A coil winder counts its turns by a magnet, 8 mm across and 3 mm thick, that circles with the spindle past two Hall switches; the part wanted is the carrier that holds this magnet on the plain 19 mm middle of the spindle. The magnet must face outward toward a circuit board whose back lies 23.6 mm from the spindle axis, with about 7 mm between them, and the carrier must be adjustable along the spindle to line up with the switches, then stay put at up to 900 rpm. It is fitted to the spindle first and goes into the housing with it through a 35 mm bore; 2,000 are needed a year.

Passing the 35 mm bore limits the size, so the collar is 34 mm across, which leaves 0.5 mm all round. It is turned from aluminium bar: aluminium is not magnetic, whereas a steel ring round the magnet would draw off part of the field meant for the switches.

The magnet is bonded into a flat-bottomed pocket 8.1 mm across. The pocket's floor is 13.4 mm from the axis, so the magnet's face lies at 16.4 mm, 0.6 mm below the rim, where it cannot scrape the bore during fitting. That leaves 7.2 mm to the board. At 900 rpm the 1.1 g magnet pulls outward with only 0.15 N, which the adhesive holds easily.

The collar is 14 mm wide, leaving about 3 mm of metal on each side of the pocket. Its 19.05 mm bore slides along the spindle, and an M4 set screw opposite the magnet fixes it at any place.

The part in CadQuery (millimetres):

```python
"""Magnet collar."""

import cadquery as cq

CHAMFER = 0.5
COLLAR_D = 34
COLLAR_W = 14
COLLAR_BORE = 19.05
COLLAR_SCREW_D = 4
MAGNET_HOLE = 8.1
MAGNET_R = 13.4

collar = (
    cq.Workplane("XY")
    .circle(COLLAR_D / 2)
    .circle(COLLAR_BORE / 2)
    .extrude(COLLAR_W / 2, both=True)
    .faces("|Z")
    .edges()
    .chamfer(CHAMFER)
)

magnet_hole = (
    cq.Workplane("YZ", origin=(MAGNET_R, 0, 0))
    .circle(MAGNET_HOLE / 2)
    .extrude(COLLAR_D)
)
screw_hole = cq.Workplane("YZ").circle(COLLAR_SCREW_D / 2).extrude(-COLLAR_D)

result = collar.cut(magnet_hole).cut(screw_hole)
```
